An air cylinder hangs in a gimbal under a plate, and two of these lugs carry the gimbal's outer axis. That makes 50 a year. Datum is the pivot's centre line. The plate is 20 mm thick and its underside lies 45 mm above the pivot. The inner ring's side face is 44.2 mm from the cylinder's centre; from it projects an 8 mm pin with 12 mm of free shoulder under its head. The pin swings up to 33° either way, in two cycles a second, without regular oiling.

The cylinder pushes upward with 630 N, shared by both lugs. When it leans 33° along the pivot's axis, one lug alone takes 343 N sideways along the pin. Both lugs must line up when fitted.

Upright, each lug only passes 315 N up into the plate. The sideways 343 N decides the shape: acting 45 mm below the foot, it bends the lug with 15.4 Nm. I mill it from 10 mm 6061 and widen it from 18 mm at the pivot to 40 mm at the foot, where the stress is about 23 MPa.

Two M5 threads in the foot hold it. With a 5 mm lever to the foot's edge they share some 3.1 kN, well under their preload.

The pivot hole is reamed to 10 mm for a flanged bronze bush, which runs without regular oiling and takes the side load on its flange. Lug and flange use 11 mm of the 12 mm shoulder. A round dowel and a diamond pin, 30 mm apart, line the lug up.

CAD program (FreeCAD, mm):

```python
"""Gimbal lug, drawn lying on its side: the pivot's centre line is the Z axis, and the foot faces +Y.

The bush's flange goes on the +Z face, toward the ring. CENTRE_Z is measured along Y here, LUG_SCREW_Y and LUG_DOWEL_Y along X.
"""

import FreeCAD as App
import Part
from FreeCAD import Vector

DOWN = Vector(0, 0, -1)
SOUTH = Vector(0, -1, 0)
PITCH = {3: 0.5, 4: 0.7, 5: 0.8, 6: 1, 8: 1.25, 10: 1.5, 12: 1.75}  # ISO 261 coarse
TAP_DRILL = {3: 2.5, 4: 3.3, 5: 4.2, 6: 5, 8: 6.8, 10: 8.5, 12: 10.2}
TAP_RUNOUT, REAM_RUNOUT = 3, 1  # pitches past the tap; mm past the reamer
MOUTH = 0.3  # chamfer on reamed holes
COLLAR_SEAT_OVER = 3
COLLAR_SEAT_DEPTH = 1.2


def tight(d):
    """The reamer that grips an m6 dowel."""
    return round(d - (0.02 if d <= 6 else 0.03), 2)


CENTRE_Z = 45
BUSH_D = 10
GIMBAL_T = 10
LUG_TOP = 40
LUG_R = 9
LUG_SCREW_Y = 6
LUG_DOWEL_Y = 15


def peg(d, at, along, length):
    return Part.makeCylinder(d / 2, length, at, along)


def mouth(d, at, along, size):
    return Part.makeCone(d / 2 + size, d / 2, size, at, along)


def tapped(shape, at, along, d, depth):
    shape = shape.cut(peg(d, at, along, depth))
    return shape.cut(peg(TAP_DRILL[d], at, along, depth + TAP_RUNOUT * PITCH[d]))


def reamed(shape, at, along, d, depth):
    shape = shape.cut(peg(d, at, along, depth))
    return shape.cut(mouth(d, at, along, MOUTH))


def lug_outline(z):
    points = [(LUG_R, 0), (LUG_R, LUG_R), (LUG_TOP / 2, CENTRE_Z - 2 * LUG_R), (LUG_TOP / 2, CENTRE_Z),
              (-LUG_TOP / 2, CENTRE_Z), (-LUG_TOP / 2, CENTRE_Z - 2 * LUG_R), (-LUG_R, LUG_R), (-LUG_R, 0)]
    sides = Part.makePolygon([Vector(x, y, z) for x, y in points])
    arc = Part.Arc(Vector(-LUG_R, 0, z), Vector(0, -LUG_R, z), Vector(LUG_R, 0, z)).toShape()
    return Part.Face(Part.Wire(sides.Edges + [arc]))


part = lug_outline(-GIMBAL_T / 2).extrude(Vector(0, 0, GIMBAL_T))
corners = [e for e in part.Edges
           if abs(e.CenterOfMass.z) < 0.01 and LUG_R - 0.01 < e.CenterOfMass.y < CENTRE_Z - LUG_R + 0.01]
part = part.makeFillet(2 * LUG_R, corners)

part = reamed(part, Vector(0, 0, GIMBAL_T / 2), DOWN, BUSH_D, GIMBAL_T)
for s in (1, -1):
    part = tapped(part, Vector(s * LUG_SCREW_Y, CENTRE_Z, 0), SOUTH, 5, 12)
part = part.cut(peg(4 + COLLAR_SEAT_OVER, Vector(LUG_DOWEL_Y, CENTRE_Z, 0), SOUTH, COLLAR_SEAT_DEPTH))
for s, sunk in ((1, COLLAR_SEAT_DEPTH), (-1, 0)):
    part = reamed(part, Vector(s * LUG_DOWEL_Y, CENTRE_Z - sunk, 0), SOUTH, tight(4), 8 + REAM_RUNOUT)

result = part.removeSplitter()
Part.show(result)
```
